Behind the motor of a robot joint, one plate carries the sensors, the brake's solenoid and the rear bearing of a hollow axle. Positions are from the joint's axis, with 0° toward the side where wires enter.

- Six pads with M3 threads at radius 65, every 60° from 30°. Two 3 mm dowels at x −5.5, y ±65.
- Axle bearing 26 × 5 mm, flush with the top. Its outer ring must float by 0.4 mm.
- Two read heads on top at radius 27, at 150° and 210°, each on two M2 screws 12 mm apart. The first looks down through a 5 mm nose at a disc 2 mm below the plate.
- Solenoid with an M8 × 1 nose at radius 51, 115°.
- A wire post, M3, at radius 59, 0°. The wires pass outside it, within radius 71.
- A heat block, 28 × 25.4 mm, on two M3 screws. Turned to 245°, its middle is 36 out and 23.3 across; the screws are at (−5, 5) and (5, −5) from there.
- 3,000 a year.

Sensors and bearing must agree on one centre, so the dowels locate the plate and the studs of six standoffs only clamp it, through 3.4 mm holes. The dowel holes and the bearing seat can be cut in one set-up.

The plate is milled from 6.35 mm 6061-T6, which also leads the electronics' heat out to the pads. The outline is a 64 mm hub with an arm to each pad. A full disc would block the wires from the side and the motor's leads. The wire post's arm stops at radius 62, so the wires rise past its end. The solenoid's arm is 16 mm wide, and a rectangular pad supports the whole heat block.

The bearing seat is 26.02 mm across and 5.4 mm deep, which gives the ring its 0.4 mm of float. A thin lip remains below it. A 5.5 mm window lets the first read head see its disc.

The part in build123d (millimetres):

```python
"""Large mounting plate."""

import math
from build123d import *

RATIO = 101  # flexspline held, circular spline driven
EFFICIENCY = 0.8
JOINT_SIZES = dict(
    name=("Large", "Medium", "Small"),
    r=(75, 58, 45),  # barrel and port
    cross=(89.3, 67.8, 61.7),  # output seam to the port's axis
    port=(86.7, 66, 54),  # joint axis to the port's face
    blend=(10, 7, 8),  # between barrel and port
    rim_low=(125, 93, 79),  # slanted rim, opposite the port
    rim_high=(172, 131, 111.5),  # slanted rim, over the port
    top=(178, 136, 117),  # crown of the cap
    cap_lean=(4, 5, 4),  # the cap's tall side leans in by this
    posts=((30, 90, 150, 210, 270, 330), (45, 135, 225, 315), (60, 180, 300)),  # cap screws
    post_r=(65, 49, 36),
    lip=(4, 3.5, 3),  # keyholed rim of a flange
    gap=(7, 5, 4),  # spanner gap under the flat ring
    band_t=(3.2, 2.5, 2),  # of the rubber rings
    wall=(4, 3.5, 3.5),
    land=(10.5, 7, 8),  # tapped ring behind a seam face
    pilot_r=(57.5, 44.5, 32.5),
    seam_m=(6, 4, 3),
    seam_r=(66, 51, 38.5),
    seam_side=(5, 5, 4),  # seam screws on each side
    seam_screw=(16, 12, 10),
    keyhole_d=(12.5, 9, 7),
    gear=(32, 25, 17),  # frame size of the hat-type strain wave unit
    gear_r=(71, 55, 40),
    gear_z=(11, 9, 6),  # face of the circular spline
    gear_long=(42, 34, 26.5),
    gear_m=(5, 4, 3),
    gear_screw_r=(66, 51, 37),
    gear_screw_turn=(15, 0, 15),  # clear of the pillars
    gear_screw=(35, 30, 25),
    spline_r=(55, 42.5, 30),
    spline_h=(14, 10, 6.5),
    race_r=(58, 45, 32),  # crossed rollers
    brim=(3.6, 3.3, 3),  # flexspline's flange
    output_screw_r=(50, 38.5, 27),
    output_screws=(12, 12, 8),
    output_screw=(35, 25, 20),
    journal=(30, 25, 17),  # motor shaft
    shaft_bore=(21, 19, 14),
    axle_d=(19.05, 17.46, 12.7),  # drawn tube
    axle_seat=(17, 15, 10),
    axle_bore=(14, 12, 8),
    guide_flats=(22.225, 19.05, 12.7),  # hexagon bar
    web=(9, 8.5, 6.5),  # wall between gear and motor
    stator_d=(85, 70, 50),
    stator_bore=(63, 51, 35),
    stack=(33, 23, 14),
    winding=(5.5, 5, 4),  # each end winding
    winding_rim=(2.2, 2, 1.6),
    rotor_bore=(51, 40, 26),
    hub_land=(12, 10, 8),  # pressed length, behind a sliding pilot: about 7.5, 5 and 3 kN
    star_seat=(35, 30, 22),
    lining_d=(48, 43, 31),  # the star wheel's ring, and the dry lining on each side of it
    clutch_d=(46, 42, 29),  # disc springs of 245, 145 and 63 N: at a friction of 0.35 the wheel slips at 3.6, 1.9 and 0.6 N m
    clutch_t=(0.76, 0.61, 0.38),
    clutch_cone=(0.7, 0.7, 0.5),  # free
    clutch_press=(0.4, 0.4, 0.25),  # they are drawn free: half of this into the thrust ring, half into the shim
    shim_d=(45, 42, 30),  # DIN 988
    spoke=(10, 10, 7.5),  # wide at the root; caught at top speed it springs, at 950, 1140 and 950 MPa, and the pin gets 1.5 kN at most
    pin_bush=(16, 16, None),  # length of the hardened bush that guides the pin
    pin_boss=(15, 15, 11),
    boss_on=(0, 12, 0),  # where the wall is near, the boss runs on into it
    pin_r=(51, 43, 32.5),  # brake pin from the axis
    plate_z=(121.5, 97.5, 73),
    dowel_post=(90, 45, 60),  # the pillars this far to each side of the port carry the plate's dowels
    head_r=(22, 19, 15),  # inner face of both read heads
    disc_lines=(2048, 1800, 1500),  # of the motor encoder: 12 to the millimetre under the optical head
    board_trim=(0, 1.2, 0),  # taken off the board where the cap leans in
    post=(25, 10, 15),  # standoff between board and cap
    peak=(330, 150, 56),  # N m at the output, the controller's limit
    speed=(120, 180, 180),
    gear_torques=((178, 281, 433), (87, 140, 204), (31, 51, 70)),  # high-torque series: for 10,000 h at 2000 rpm, lasting, repeated peak
    motor_torque=(3.4, 1.55, 0.42),  # lasting, up to the joint's top speed
    motor_amps=(19, 13, 4.4),  # at that torque
    motor_wire=("AWG14", "AWG16", "AWG20"),
    terminal_back=(23, 20, 18),  # from the board's edge, so that the motor's leads can bend
    cans=(4, 3, 1),  # hybrid polymer capacitors, 3 A of ripple each, for 0.6 x the motor's current
    sink_at=((36, 23.3), (23, 21.7), None),  # middle of a heavy bridge: toward the motor's leads, and across
    pairs=((2, 2), (2, 1), (1, 1)),  # of supply wires at J1 and at J2
    grommet_bore=(8, 3, 5),  # the elbow's grips its wires; the others let them turn
    loop_post=(90, None, 300),  # the cap standoff that the wires are tied to, after a free loop under the cap
    loop_at=((61.4, 3.3, 15.5), None, (32.9, 2.5, 10)),  # that tie: out, aside, and over the board's underside
    passes_on=(20, 8.7, 5.9),  # amps to the next board, at most
    fuse=(None, 10, 6.3),  # amps, slow, where the wires that go on are thinner than those that come in
)
CLEARANCE = {2: 2.4, 2.5: 2.9, 3: 3.4, 4: 4.5, 5: 5.5, 6: 6.6}
BEARING = {10: (19, 5, 12.9), 15: (24, 5, 17.9), 17: (26, 5, 19.9), 25: (37, 7, 28.8), 30: (42, 7, 33.8)}  # outside, width, inner ring
FLOATING = 0.01  # a ring that slides in its seat (H7) or on it (g6)
EDGE = 0.3
BRAKE_AT, LEADS_AT, MOTOR_HEAD_AT, OUTPUT_HEAD_AT = 115, 245, 150, 210  # degrees from the port
STAR_T = 1.52
LINING_T = 1
THRUST_T = 0.76
SHIM_T = 0.3
PIN_SHANK = 18
PIN_HEAD = 3
SPRING_FITTED = 6
SOLENOID_D = 13
SOLENOID_M = 8
ROD_D = 2
PLATE_T = 6.35
PLATE_ARM = 8
TIE_ARM = 14
TIE_EDGE = 3
PLATE_DOWEL_D = 3
PLATE_DOWEL_ASIDE = 5.5
SINK_LONG = 28
SINK_WIDE = 25.4
SINK_SCREWS = ((-5, 5), (5, -5))
DISC_BELOW = 3
HEAD_LONG = 10
HEAD_SCREW_Y = 6
HEAD_NOSE = 5
AXLE_FLOAT = 0.4
BOARD_POST = 12
BOARD_T = 1.6


class Size:
    """One column of JOINT_SIZES, and the heights that follow from it."""

    def __init__(self, column):
        for key, values in JOINT_SIZES.items():
            setattr(self, key, values[column])
        self.rated = int(min(self.motor_torque * RATIO * EFFICIENCY, self.gear_torques[1]))
        self.inner = self.r - self.wall
        self.nose = self.lip + self.gap
        self.pitch_r = self.gear * 1.27
        self.race_z = self.gear_z + self.spline_h
        self.seat = self.gear_z + self.gear_long
        self.floor = self.seat + self.web
        self.stack_z = self.floor + 1 + self.winding
        self.deck = self.stack_z + self.stack
        self.star_z = self.deck + self.winding + 1.5
        self.star_tip = self.pin_r - ROD_D / 2 - 0.8
        self.clutch_z = self.star_z + STAR_T + LINING_T
        self.shim_z = self.clutch_z + THRUST_T + self.clutch_t + self.clutch_cone - self.clutch_press
        self.clip_z = self.shim_z + SHIM_T
        self.pin_z = self.star_z - PIN_HEAD - 1  # under the head, brake released
        self.pin_floor = self.pin_z - PIN_SHANK - SPRING_FITTED
        self.disc_z = self.plate_z - DISC_BELOW
        self.plate_top = self.plate_z + PLATE_T
        self.board_z = self.plate_top + BOARD_POST
        self.board_r = self.post_r + 4
        self.post_top = self.board_z + BOARD_T + self.post
        self.skirt_z = self.cross + self.r + 0.5
        self.tie_r = self.post_r - 6
        self.terminal_r = self.board_r - self.terminal_back
        self.seam_angles = [side * 180 * k / (self.seam_side + 1) for side in (1, -1) for k in range(1, self.seam_side + 1)]


SIZES = LARGE, MEDIUM, SMALL = Size(0), Size(1), Size(2)
DOWN = (Align.CENTER, Align.CENTER, Align.MAX)
OUTWARD = (Align.MIN, Align.CENTER)


def polar(radius, degrees):
    return radius * math.cos(math.radians(degrees)), radius * math.sin(math.radians(degrees))


def turn(degrees):
    return Rot(0, 0, degrees)


def around(radius, angles, z=0):
    return [turn(a) * Pos(radius, 0, z) for a in angles]


def bore(diameter, depth):
    Cylinder(diameter / 2, depth, align=DOWN, mode=Mode.SUBTRACT)


def beside_posts(s, aside, z=0):
    """A place beside each of the two doweled posts, away from the port."""
    return [turn(side * s.dowel_post) * Pos(s.post_r, side * aside, z) for side in (1, -1)]


def plate_dowels(s, z=0):
    return beside_posts(s, PLATE_DOWEL_ASIDE, z)


def head_places(s, z=0):
    """Motor encoder's and output encoder's read head."""
    return around(s.head_r + HEAD_LONG / 2, (MOTOR_HEAD_AT, OUTPUT_HEAD_AT), z)


def head_screws(s, z=0):
    return [head * Pos(0, y, 0) for head in head_places(s, z) for y in (-HEAD_SCREW_Y, HEAD_SCREW_Y)]


def sink_place(s, z=0):
    return turn(LEADS_AT) * Pos(*s.sink_at, z)


def sink_screws(s, z=0):
    return [sink_place(s, z) * Pos(*at) for at in SINK_SCREWS if s.sink_at]


def plate_outline(s):
    with BuildSketch() as spider:
        hub = s.head_r + HEAD_LONG
        Circle(hub)
        with Locations(*around(s.post_r / 2, s.posts)):
            SlotCenterToCenter(s.post_r, PLATE_ARM)
        with Locations(*beside_posts(s, PLATE_DOWEL_ASIDE / 2)):
            SlotCenterToCenter(PLATE_DOWEL_ASIDE, PLATE_ARM, rotation=90)
        with Locations(*around(s.pin_r / 2, [BRAKE_AT])):
            SlotCenterToCenter(s.pin_r, SOLENOID_D + 3)
        RectangleRounded(s.tie_r + TIE_EDGE, TIE_ARM, 2, align=OUTWARD)  # carries the post that the wires from the port are tied to
        if s.sink_at:
            with Locations(sink_place(s)):
                RectangleRounded(SINK_LONG, SINK_WIDE, 2)
        fillet([v for v in spider.vertices() if abs(math.hypot(v.X, v.Y) - hub) < 0.01], 0.8)
    return spider.sketch


def plate_seat(s):
    """Diameter and depth of the seat in which the axle's bearing floats."""
    return BEARING[s.axle_seat][0] + 2 * FLOATING, BEARING[s.axle_seat][1] + AXLE_FLOAT


s = LARGE

outside, width = plate_seat(s)
with BuildPart() as plate:
    extrude(plate_outline(s), PLATE_T)
    with Locations((0, 0, PLATE_T)):
        bore(outside, width)
        bore(outside - 2, PLATE_T)
        Cone(outside / 2 - 1, outside / 2 + EDGE, 1 + EDGE, align=DOWN, mode=Mode.SUBTRACT)
        with Locations(*around(s.post_r, s.posts)):
            bore(CLEARANCE[3], PLATE_T)
        with Locations(polar(s.pin_r, BRAKE_AT)):
            bore(SOLENOID_M, PLATE_T)
        with Locations(*head_screws(s)):
            bore(2, PLATE_T)
        with Locations(head_places(s)[0]):  # the optical head's window
            bore(HEAD_NOSE + 0.5, PLATE_T)
        with Locations(Pos(s.tie_r, 0), *sink_screws(s)):
            bore(3, PLATE_T)
        with Locations(*plate_dowels(s)):  # the dowels centre the axle's bearing and the read heads
            bore(PLATE_DOWEL_D + 2 * FLOATING, PLATE_T)

result = plate.part
```
